- Outlet of a drip tray that protects a transformer from leaking cooling water.
- The tray is 1.5 mm stainless sheet, 287 x 1,186 inside and 40 high. The outlet must be watertight in its floor.
- A leak sensor stands on the tray's floor, 846 mm from the outlet along the tray, and answers once its underside is wet. A small leak must reach it before the water runs off.
- Below hangs a silicone hose, 24 bore and 30 outside, whose end comes to 5 below the tray's underside. A 7 wide ear clamp holds it.
- Demineralised water, no pressure.
- Needed: 200 a year.

Water should first spread over the tray and only then drain. The tube therefore stands 3 mm above the tray's floor. On 287 x 1,186 mm that keeps back about 1 litre, enough to wet the sensor's underside if the tray is level. A fall of 3 mm toward the outlet over the 846 mm between them would leave the sensor dry. The tray must therefore be set level to 2 mm per metre, which leaves at least 1.3 mm of water at the sensor.

The tube is 25 mm outside, so the 24 mm hose stretches by 1 mm and grips it. It reaches 30.5 mm below the tray. The hose covers 25.5 mm of that, which is room for the 7 mm clamp. Without pressure a plain end is enough and needs no barbs.

Walls of 1.5 mm match the tray's sheet, which makes the TIG weld even on both sides, and leave a 22 mm bore. The same 304 steel as the tray welds without trouble and doesn't rust in demineralised water.

It is a 35 mm length sawn from stock tube, tumbled to clear the burrs and pickled.

CAD program (CadQuery, mm):

```python
"""Drain nipple. Stands a little above the tray's floor, so that a leak wets the sensor before it drains away.

Its upper end is z = 0 and z points down; the tray's floor lies on z = 3.
"""

import cadquery as cq

NIPPLE_D = 25
NIPPLE_L = 35
NIPPLE_WALL = 1.5

bore = NIPPLE_D - 2 * NIPPLE_WALL

result = cq.Workplane("XY").circle(NIPPLE_D / 2).circle(bore / 2).extrude(NIPPLE_L)
```
